- Closes the gear train of a micro servo and carries the whole servo in the wing. Datum: centre of its lower seam, 20 × 8 mm, x toward the output.
- Wing frame: two 2 mm holes at x = ±11.9, z = 2.2, axes along y. Space over the lugs is 31.
- Output at x = 5.7: bearing 4 × 7 × 2 from z = 6.6 to 8.6, with a Ø3.96 spline leaving upward.
- Gear pins: Ø0.79 at x = -2.7, tip at z = 5.0, lightly loaded; Ø0.99 at x = 1.35, tip at z = 7.5, heavily loaded.
- Gears: up to Ø7.02 below z = 3.4. Above that, Ø2 round the first pin to z = 3.8, and Ø3.2 round the second pin and Ø6.5 round the output, both to z = 6.5.
- Middle case: collars 7.14 wide, round ends centred at x = ±6.
- M1 thread-forming screws at (±9.15, ±3.15), reaching z = 2.2 and 3.3.
- Output torque 0.294 N m.
- Yearly need: 10,000.

The lugs, the bearing seat and the pin holes all share the load, so they are one piece, milled from 6061-T6 from above, below and the broad sides.

The gear room is 7.2 wide, which leaves 0.4 walls and 0.09 beside the largest gear. Above a 0.5 roof the case rises only where something needs height: a round tower of 3.95 radius over the bearing, a step over the second pin and a lower one over the first. The steps' flanks run tangent into the tower.

The second pin fits a 1.0 hole closely. The first has a 0.85 hole, so the two pins don't fight over their spacing.

Each lug is 1 mm thick and 4.4 high. The torque puts 0.294 / 0.0238 = 12.4 N on each. At the end of the 0.5 root fillet, 1.4 mm from the hole, that bends it to about 25 MPa.

The 0.9 screw pilots run 3.8 deep, past the tips of the screws that reach furthest.

The part in build123d (millimetres):

```python
"""Top case. Origin: the middle of the seam."""

import math
from collections import namedtuple
from build123d import *

LENGTH, WIDTH, CORNER_R = 20, 8, 0.5
BOTTOM_H, MIDDLE_H, TOP_H = 5.3, 8.1, 4.4
EDGE = 0.15                                   # break on the outer edges
OUTPUT_X, TOWER_R, TOWER_H = 5.7, 3.95, 4.7
HIGH_STEP_H, LOW_STEP_H, NOSE_R = 3.5, 1.7, 1.05
LUG_T, LUG_TIP, LUG_R, LUG_ROOT_R = 1, 13.9, 1.4, 0.5
LUG_PITCH, LUG_HOLE, LUG_SINK = 23.8, 2, 2.25  # mounting face: two 2 mm holes, 23.8 apart
SPLINE_HOLE = 4.3
SCREW_X, SCREW_Y = 9.15, 3.15
PILOT_D, PILOT_DEPTH = 0.9, 3.8
WALL, ROOF = 0.4, 0.5
BREAK = 0.1
FINE_LEAD_IN = 0.15                           # on both halves of a fit whose walls or pins have no room for more
WELL_DEPTH = 0.7
PINION_POCKET_R = 2.05
ROOM_R = WIDTH / 2 - WALL
ROOM_X = LENGTH / 2 - WIDTH / 2               # centres of the room's round ends
Mesh = namedtuple("Mesh", "module pinion wheel pressure_angle pinion_addendum pinion_dedendum pinion_shift wheel_shift wheel_thinning wheel_root_arc face")
MESHES = [                                    # from the motor to the output, 340 to 1; backlash 0.02, and 0.045 in the last two
    Mesh(0.15, 10, 34, 20, 0.85, 1.25, 0.60, -0.60, 0.07, 0.3, 0.5),
    Mesh(0.15, 11, 43, 20, 0.95, 1.25, 0.50, -0.50, 0.07, 0.3, 0.5),
    Mesh(0.15, 12, 46, 20, 0.92, 1.25, 0.60, -0.60, 0.07, 0.3, 0.9),
    Mesh(0.20, 12, 32, 25, 0.85, 1.35, 0.60, -0.80, 0.20, 0.6, 1.5),
    Mesh(0.25, 10, 25, 25, 0.85, 1.35, 0.50, -0.51, 0.20, 0.6, 2.8),
]
MOTOR_X = -ROOM_X
PIN_1_X = MOTOR_X + MESHES[0].module * (MESHES[0].pinion + MESHES[0].wheel) / 2
PIN_2_X = PIN_1_X + MESHES[1].module * (MESHES[1].pinion + MESHES[1].wheel) / 2
HIGH_STEP_R = NOSE_R + (TOWER_R - NOSE_R) * (PIN_2_X - PIN_1_X) / (OUTPUT_X - PIN_1_X)  # both steps share their flanks
PIN_1_L = 6.5
PIN_2_D = 1
PIN_2_L = 9
PIN_1_GRIP, PIN_2_GRIP = 0.8, 1.5             # their knurled ends are pressed into the deck
PIN_1_TOP_D = 0.85                            # the top case fits the second pin closely, and only steadies the lightly loaded first
END_PLAY = 0.1
UPPER_BEARING = (4, 7, 2)
UPPER_RELIEF_D = 6
UPPER_RELIEF_H = 0.1
SEAT_PRESS = 0.01                             # on the outer rings
MIDDLE_Z = BOTTOM_H
TOP_Z = MIDDLE_Z + MIDDLE_H
TOWER_Z = TOP_Z + TOP_H + TOWER_H
CEILING_Z = TOP_Z + TOP_H - ROOF
DECK_Z = TOP_Z
WELL_Z = DECK_Z - WELL_DEPTH
UPPER_BEARING_Z = TOWER_Z - ROOF - UPPER_BEARING[2]
PIN_1_Z, PIN_2_Z = WELL_Z - PIN_1_GRIP, DECK_Z - PIN_2_GRIP
SCREWS = [(x, y) for x in (-SCREW_X, SCREW_X) for y in (-SCREW_Y, SCREW_Y)]
UP = (Align.CENTER, Align.CENTER, Align.MIN)


def polar(radius, angle):
    return radius * math.cos(angle), radius * math.sin(angle)


def teardrop(nose_x, nose_r):
    """The tower's circle and a round nose, joined by their tangents."""
    lean = math.pi / 2 + math.asin((TOWER_R - nose_r) / (OUTPUT_X - nose_x))
    (tx, ty), (nx, ny) = polar(TOWER_R, lean), polar(nose_r, lean)
    with BuildSketch() as sketch:
        with BuildLine():
            ThreePointArc((OUTPUT_X + tx, -ty), (OUTPUT_X + TOWER_R, 0), (OUTPUT_X + tx, ty))
            Line((OUTPUT_X + tx, ty), (nose_x + nx, ny))
            ThreePointArc((nose_x + nx, ny), (nose_x - nose_r, 0), (nose_x + nx, -ny))
            Line((nose_x + nx, -ny), (OUTPUT_X + tx, -ty))
        make_face()
    return sketch.sketch


def mouth(diameter, lead_in, align):
    """Cuts the lead-in of a bore: UP for one that runs up from here, DOWN for one that runs down."""
    radii = diameter / 2 + lead_in, diameter / 2
    Cone(*(radii if align == UP else radii[::-1]), lead_in, align=align, mode=Mode.SUBTRACT)


def tower_level(outline, height):
    """One level of the gear tower, rooted in the roof, its top edge broken."""
    with BuildPart() as part:
        extrude(outline.moved(Location((0, 0, TOP_H - ROOF))), amount=ROOF + height)
        chamfer(part.faces().sort_by(Axis.Z)[-1].edges(), EDGE)
    return part.part


def lug_plate():
    """Both lugs as one plate through the case, with its edges broken."""
    with BuildPart() as part:
        with BuildSketch(Plane.XZ):
            RectangleRounded(2 * LUG_TIP, TOP_H, LUG_R, align=(Align.CENTER, Align.MIN))
        extrude(amount=LUG_T / 2, both=True)
        chamfer(part.faces().filter_by(Axis.Y).edges(), EDGE)
    return part.part


lugs = lug_plate()
tower = [tower_level(Pos(OUTPUT_X, 0) * Circle(TOWER_R), TOWER_H),
         tower_level(teardrop(PIN_2_X, HIGH_STEP_R), HIGH_STEP_H),
         tower_level(teardrop(PIN_1_X, NOSE_R), LOW_STEP_H)]
seat_z = UPPER_BEARING_Z - TOP_Z
with BuildPart() as part:
    with BuildSketch() as plan:
        RectangleRounded(LENGTH, WIDTH, CORNER_R)
        Rectangle(LENGTH + 3 * LUG_ROOT_R, LUG_T)
        fillet([v for v in plan.vertices() if abs(abs(v.X) - LENGTH / 2) + abs(abs(v.Y) - LUG_T / 2) < 1e-6], LUG_ROOT_R)
    extrude(amount=TOP_H)
    chamfer(part.faces().sort_by(Axis.Z)[-1].edges(), EDGE)
    add(lugs)
    for one in tower:
        add(one)
    for side in (Plane.XZ, Plane.XZ.rotated((0, 0, 180))):
        with Locations(side.offset(LUG_T / 2)), Locations((-LUG_PITCH / 2, TOP_H / 2), (LUG_PITCH / 2, TOP_H / 2)):
            CounterSinkHole(LUG_HOLE / 2, LUG_SINK / 2, LUG_T, counter_sink_angle=118)

    # Gear room, with a lead-in for the deck's collars
    with BuildSketch():
        SlotCenterToCenter(2 * ROOM_X, 2 * ROOM_R)
    extrude(amount=CEILING_Z - TOP_Z, mode=Mode.SUBTRACT)
    chamfer(max(part.faces().filter_by(Plane.XY).sort_by(Axis.Z)[0].inner_wires(), key=lambda w: w.length).edges(), FINE_LEAD_IN)
    with Locations((PIN_2_X, 0)):
        Cylinder(PINION_POCKET_R, seat_z, align=UP, mode=Mode.SUBTRACT)
    with Locations((OUTPUT_X, 0)):
        Cylinder(ROOM_R, seat_z, align=UP, mode=Mode.SUBTRACT)
        Cylinder((UPPER_BEARING[1] - SEAT_PRESS) / 2, seat_z + UPPER_BEARING[2], align=UP, mode=Mode.SUBTRACT)
        Cylinder(UPPER_RELIEF_D / 2, seat_z + UPPER_BEARING[2] + UPPER_RELIEF_H, align=UP, mode=Mode.SUBTRACT)
        Cylinder(SPLINE_HOLE / 2, TOWER_Z - TOP_Z, align=UP, mode=Mode.SUBTRACT)
    with Locations((OUTPUT_X, 0, seat_z)):
        mouth(UPPER_BEARING[1] - SEAT_PRESS, BREAK, UP)
    for x, d, ceiling, tip in ((PIN_1_X, PIN_1_TOP_D, CEILING_Z, PIN_1_Z + PIN_1_L), (PIN_2_X, PIN_2_D, UPPER_BEARING_Z, PIN_2_Z + PIN_2_L)):
        with Locations((x, 0, ceiling - TOP_Z)):
            Cylinder(d / 2, tip + END_PLAY - ceiling, align=UP, mode=Mode.SUBTRACT)
            mouth(d, FINE_LEAD_IN, UP)
    with Locations(*SCREWS):
        Cylinder(PILOT_D / 2, PILOT_DEPTH, align=UP, mode=Mode.SUBTRACT)
        mouth(PILOT_D, BREAK, UP)

result = part.part
```
